Inside a robot's forearm an idler gear passes the drive from a motor pinion to a larger gear, all three in line, and this piece is its fixed axle. It stands in a reamed Ø20 hole, 30 mm deep, in a milled face of the casting; from that face, the gear's bearing, 20 × 42 × 16 mm, must sit between 7 and 23 mm so that the teeth line up. The two tooth forces add up to 3.4 kN at the bearing's middle in peak effort, the gear runs at up to 900 rpm in grease, the bearing has to come off for service, and 150 are built into arms each year.

The axle is held at one end only, so bending at the casting's face governs: 3400 × 15/785 = 65 MPa on 20 mm. That suits tempered 42CrMo4 bar, turned in one piece.

A Ø26 collar, 7 mm high, rests on the milled face. It sets the gear's height without a loose spacer, and backs the bearing's inner ring.

Below it a 26 mm shank, ground to Ø20.03, is pressed into the hole. That is 1.3 diameters of grip and leaves 4 mm free at the bottom, so the collar seats first.

Above it the seat is Ø19.98, a sliding fit, because the inner ring stands still and should come off by hand. The seat is 15 mm long, 1 mm shorter than the bearing, so a washer under an M8 screw in the end clamps the ring and not the stud. The drilled hole ends above the most loaded section.

CAD program (FreeCAD, mm):

```python
"""Idler stud."""

import math
import FreeCAD as App
import Part
from FreeCAD import Vector

PRESS = 0.03  # interference of pressed seats
SCREW_LENGTHS = (6, 8, 10, 12, 16, 20, 25, 30, 35, 40, 45, 50, 55, 60, 65, 70, 80, 90, 100, 110, 120, 130, 140, 150, 160)


def spun(profile):
    """A profile (radius, height) turned about the z of a face."""
    points = [Vector(r, 0, z) for r, z in profile]
    face = Part.Face(Part.makePolygon(points + points[:1]))
    return face.revolve(Vector(0, 0, 0), Vector(0, 0, 1), 360)


# M8 end screw
size, pitch, drill = 8, 1.25, 6.8
thick = 3 + 1  # washer
engaged = 1.4  # least length in the thread, in diameters
length = next(v for v in SCREW_LENGTHS if v >= thick + engaged * size)
depth = math.ceil(length - thick + 2 * pitch)
drill_depth = math.ceil(depth + 2.5 * pitch)

IDLER_COLLAR = 7
top = IDLER_COLLAR + 15
seat = 10 + PRESS / 2
c = 0.5

# A turned profile (radius, z) with its square outer edges broken.
IDLER_STUD = [
    (0, -26), (seat - c, -26), (seat, -26 + c), (seat, 0),
    (13 - c, 0), (13, c), (13, IDLER_COLLAR - c), (13 - c, IDLER_COLLAR),
    (9.99, IDLER_COLLAR), (9.99, top - c), (9.99 - c, top), (0, top),
]

# M8 threads
r = drill / 2
hole = spun([
    (0, top + 3), (size / 2, top + 3), (size / 2, top - depth), (r, top - depth),
    (r, top - drill_depth), (0, top - drill_depth - 0.6 * r),
])

result = spun(IDLER_STUD).cut(hole)
Part.show(result)
```
